In a servo's gearbox this pinion drives the output wheel, and it is the hardest-loaded small gear in the train: 0.80 N·m, or 356 N at the teeth, when the servo stalls.

Measure from its lower end. The output wheel has 33 teeth of module 0.5, 20° pressure angle, profile shift −0.5, and lies 10.5 mm away from z = 0 to 4.5. Above it, from z = 5 to 8, the pinion carries its own driven wheel, 14 mm across, which reaches over the output wheel. That wheel's bore has nine tooth-shaped grooves of module 0.5, 4.8 mm across their bottoms. The pair turns freely on a hardened 2.5 mm dowel pin, in grease. Yearly need: 50,000.

A centre distance of 10.5 mm at module 0.5 makes 42 teeth together, so the pinion has 9. Unshifted they would be undercut; a shift of +0.5 cures that and matches the wheel's −0.5. The tips are turned down by 0.05 mm to keep a land.

At 356 N on such small teeth I want a hard surface over a tough core, so it is 16MnCr5, hobbed from turned bar and case-hardened. Between root and bore 0.62 mm of steel remains. The bore is 2.515 mm, a close running fit on the pin.

The full teeth are 5 mm long, which holds the upper wheel 0.5 mm clear of the output wheel. Beyond them the same teeth run on for 3 mm, turned down to 4.83 mm. These stubs press into the grooved bore by 0.03 mm and lock it against turning. They stay soft, so that they give as they go in.

CAD program (FreeCAD, mm):

```python
"""Third pinion, drawn upside down: z = 0 is the shoulder between full teeth and stubs, 5 mm above the lower end in the servo, and the stubs point to -Z."""

import math
import FreeCAD as App
import Part
from FreeCAD import Vector

PRESSURE_ANGLE, SHIFT, TOPPING = 20, 0.5, 0.1  # the pinions' tips are turned down to keep a land
THINNING, LAST_THINNING = 0.03, 0.02  # off each tooth: 0.45 degrees at the output, and about 0.25 more from the pins' play


class Gear:
    def __init__(self, module, teeth, shift, face, thinning=THINNING):
        self.module = module
        self.teeth = teeth
        self.shift = shift
        self.face = face
        self.thinning = thinning


THIRD_WHEEL = Gear(0.4, 34, -SHIFT, 3)
THIRD_PINION = Gear(0.5, 9, SHIFT, 5, LAST_THINNING)


def tip_r(gear):
    return gear.module * (gear.teeth / 2 + 1 + gear.shift - (TOPPING if gear.shift > 0 else 0))


def root_r(gear):
    return gear.module * (gear.teeth / 2 - 1.25 + gear.shift)


CENTRE_PIN = 2.5
PRESS = 0.03
PIN_PLAY = 0.015
THIRD_STUB = 4.8


def polar(r, angle):
    return Vector(r * math.cos(angle), r * math.sin(angle), 0)


def teeth(gear, z=0):
    """Involute teeth, the first on +X."""
    alpha = math.radians(PRESSURE_ANGLE)
    pitch_r = gear.module * gear.teeth / 2
    base, root, tip = pitch_r * math.cos(alpha), root_r(gear), tip_r(gear)
    thickness = gear.module * (math.pi / 2 + 2 * gear.shift * math.tan(alpha)) - gear.thinning

    def half(r):
        roll = math.acos(min(base / r, 1))
        return thickness / (2 * pitch_r) + math.tan(alpha) - alpha - math.tan(roll) + roll

    foot, step = max(base, root), 2 * math.pi / gear.teeth
    radii = [foot + (tip - foot) * f for f in (0, 0.15, 0.4, 0.7, 1)]
    edges = []
    for k in range(gear.teeth):
        at = k * step
        for side in (-1, 1):
            flank = Part.BSplineCurve()
            flank.interpolate([polar(r, at + side * half(r)) for r in radii])
            edges.append(flank.toShape())
            if foot > root:
                edges.append(Part.makeLine(polar(root, at + side * half(foot)), polar(foot, at + side * half(foot))))
        edges.append(Part.Arc(polar(tip, at - half(tip)), polar(tip, at), polar(tip, at + half(tip))).toShape())
        edges.append(Part.Arc(polar(root, at + half(foot)), polar(root, at + step / 2), polar(root, at + step - half(foot))).toShape())
    face = Part.Face(Part.Wire(Part.sortEdges(edges)[0]))
    face.translate(Vector(0, 0, z))
    return face


def ring(*points):
    """Ring about Z from (radius, z) points; its seam is on -X, in a gap between teeth."""
    corners = [Vector(-r, 0, z) for r, z in points]
    profile = Part.Face(Part.makePolygon(corners + corners[:1]))
    return profile.revolve(Vector(0, 0, 0), Vector(0, 0, 1), 360)


gear = THIRD_PINION
stub_d = THIRD_STUB
stub_l = THIRD_WHEEL.face
pin = CENTRE_PIN

part = teeth(gear, -stub_l).extrude(Vector(0, 0, stub_l + gear.face))

stub_r, outer_r = (stub_d + PRESS) / 2, tip_r(gear) + 1
part = part.cut(ring((stub_r, -stub_l), (outer_r, -stub_l), (outer_r, 0), (stub_r, 0)))
part = part.cut(ring((stub_d / 2 - 0.15, -stub_l), (stub_d / 2 + 0.15, -stub_l), (stub_d / 2 + 0.15, 0.45 - stub_l)))
part = part.cut(Part.makeCylinder((pin + PIN_PLAY) / 2, stub_l + gear.face, Vector(0, 0, -stub_l)))

result = part
Part.show(result)
```
